This strut carries the locking force of a toggle clamp from the moving handle to the adjusting screw: 2,800 N in compression. Quantity: 50,000 a year.

Datum is its pivot in the handle, a 5 mm rivet between walls 6.35 mm apart. x runs toward the fixed handle's back, y toward the jaws.

When locked, it stands on the screw's flat end, 7.6 mm across, square to y and centred at (22.3, -62). It must rock there as the clamp opens, and the screw must be free to turn. This end runs inside a tubular grip 10.8 mm wide, with its back wall at x = 27.7. The strut enters through a 6.35 mm slot and must not fall out sideways when unloaded.

A release lever pushes it toward +x. The lever's two bearing edges lie at x = -2.5, from y = -42 to -16.5, and also stop the toggle when it locks. When the handle has swung 55° open about the strut, the strut's end past the pivot must stop it, against the inside of the handle's back. Lubrication can't be relied on.

The hard spot is the screw's end. A ball of about 5 mm radius would touch at a point and reach some 6,400 MPa. I give the heel a cylindrical sole of 7 mm radius, which touches along a 7.6 mm line. About 2,650 N of the load acts square to the screw's end, so the pressure is √(2,650 × 115,000 / (π × 7.6 × 7)) ≈ 1,350 MPa. It rocks freely and needs no pin, so the screw can turn under it.

That contact wants a hard steel, and nothing is welded here, so the link is C45, hardened. It is blanked from 6 mm plate to pass the slot, and its end is upset hot to 8.4 mm, about 1 mm wider than the slot on each side. The heel's 5.1 mm radius guides it against the grip's back wall.

The neck is about 6.5 mm wide and carries 2,800 / (6.5 × 6) ≈ 72 MPa, plus some bending because the load runs off its middle. A spur hangs beside the neck with a gently curved face, 55 mm in radius, so the release lever can roll up it. Past the pivot a rounded horn, 9.4 mm high, meets the inside of the handle's back at about (-2, 8.6) when the handle is 55° open. The pivot bore is 5.15 mm.

The model, in FreeCAD:

```python
"""Toggle link."""

import math

import FreeCAD as App
import Part
from FreeCAD import Vector

C = Vector(-22.3, 112.5, 0)  # link's pivot in the moving handle, 0.9 past the line from the handle's pivot on the jaw to D
D = Vector(0, 53.5, 0)  # the link's heel rocks about this point
PLATE = 6  # the link's thickness
RIVET_D = 5
RUNNING = 0.15
SCREW_END = 50.5
HEEL, HEEL_R, HEEL_W = D - C + Vector(0.25, 0, 0), 5.1, 8.4  # an upset ball, wider than the grip's slot, that lies against the grip's back
ROCKER_R = 7  # the heel's sole, which rocks on the flat end of the screw
ROCKER = Vector(0.4, SCREW_END + ROCKER_R, 0) - C
SPUR, SPUR_R = -2.3, 55  # the lever's nose bears first on the spur's low end, and rolls up it toward C
LINK_END = [(HEEL.x - 3.8, HEEL.y - 1, 1), (HEEL.x + 3.6, HEEL.y + 1.4, 1)]
LINK = [(4.9, 4.2, 6), (-0.3, 11.3, 2.5), (-6.7, 1.2, 6), (2.7, -14.2, 3), (SPUR, -27.2, SPUR_R), (SPUR, -41, 2), (3, -38.5, 2.5),
        (3.7, -33.5, 1.5), (10.5, -38, 16), *LINK_END, (12.6, -27.5, 2), (8.8, -21.5, 6), (11.7, -16.7, 1)]


def outline(corners):
    """A sketch from corners (x, y, radius)."""
    points = [Vector(x, y, 0) for x, y, r in corners]
    arcs = []
    for i, (x, y, r) in enumerate(corners):
        p = points[i]
        back = (points[i - 1] - p).normalize()
        ahead = (points[(i + 1) % len(points)] - p).normalize()
        half = back.getAngle(ahead) / 2
        length = r / math.tan(half)
        middle = p + (back + ahead).normalize() * (r / math.sin(half) - r)
        arcs.append((p + back * length, middle, p + ahead * length))
    edges = []
    for arc, following in zip(arcs, arcs[1:] + arcs[:1]):
        edges.append(Part.Arc(*arc).toShape())
        edges.append(Part.LineSegment(arc[2], following[0]).toShape())
    return Part.Face(Part.Wire(edges))


def upset_link():
    """The link with its heel, before it is drilled."""
    rocker = Part.makeCylinder(ROCKER_R, HEEL_W, ROCKER - Vector(0, 0, HEEL_W / 2))
    ball = Part.makeSphere(HEEL_R)
    ball.Placement = App.Placement(HEEL, App.Rotation(Vector(0, 0, 1), 110))
    heel = ball.common(rocker)
    plate = outline(LINK).extrude(Vector(0, 0, PLATE))
    plate.translate(Vector(0, 0, -PLATE / 2))
    return heel.fuse(plate)


rivet_hole = Part.makeCylinder((RIVET_D + RUNNING) / 2, 2 * PLATE, Vector(0, 0, -PLATE))

result = upset_link().cut(rivet_hole).removeSplitter()
Part.show(result)
```
